Rubber rings round a robot's screw nut catch the lifting shaft if it falls. They are glued to a seat that lies on the flange of the nut's bearing and can be exchanged together with them.

Datum: the flange's upper face and its axis.
- Flange: 86 mm across, flat, with six M5 clearance holes on a 75 mm circle, the first at 30°. The screws pass through seat and flange into the bracket below, and their heads rest on the seat.
- The nut's turning part, 50 mm across, rises through the middle.
- Rubber rings: 86 outside, 56 inside, with notches for the screw heads.
- Worst blow: 15 kN straight down, spread over the rubber.
- Light oil mist from the nut, 5 to 40 °C.
- One per robot; 300 robots a year.

The flange backs the seat over its whole area, so the blow only squeezes it. With the notches taken off, the rubber covers about 2,800 mm², and 15,000 / 2,800 gives 5.4 MPa. Any steel bears that. I take S235 plate, 3 mm thick: stiff enough to handle with the rubber glued on, and thin enough to cost little screw length.

A flat ring with six holes is a plain laser job. The outside is 86, flush with flange and rubber. The bore is 56, the same as the rubber's, and leaves 3 mm round the turning nut. The holes are 5.5 for the M5 screws. These clamp seat and bearing together, so the seat needs no screws of its own. Blackening keeps rust off in the oil mist.

The model, in CadQuery:

```python
"""Buffer seat."""

import cadquery as cq

CLEAR = {3: 3.4, 4: 4.5, 5: 5.5, 6: 6.6, 8: 9, 10: 11, 16: 18}  # ISO 273 medium, but M16 is 0.5 wider

BUFFER_BORE = 56
BUFFER_SEAT_T = 3
NUT_FLANGE = 86
d = NUT_FLANGE
thickness = BUFFER_SEAT_T
hole_d = CLEAR[5]
inside = BUFFER_BORE

result = (
    cq.Workplane("XY")
    .circle(d / 2)
    .circle(inside / 2)
    .polarArray(75 / 2, 30, 360, 6)
    .circle(hole_d / 2)
    .extrude(thickness)
)
```
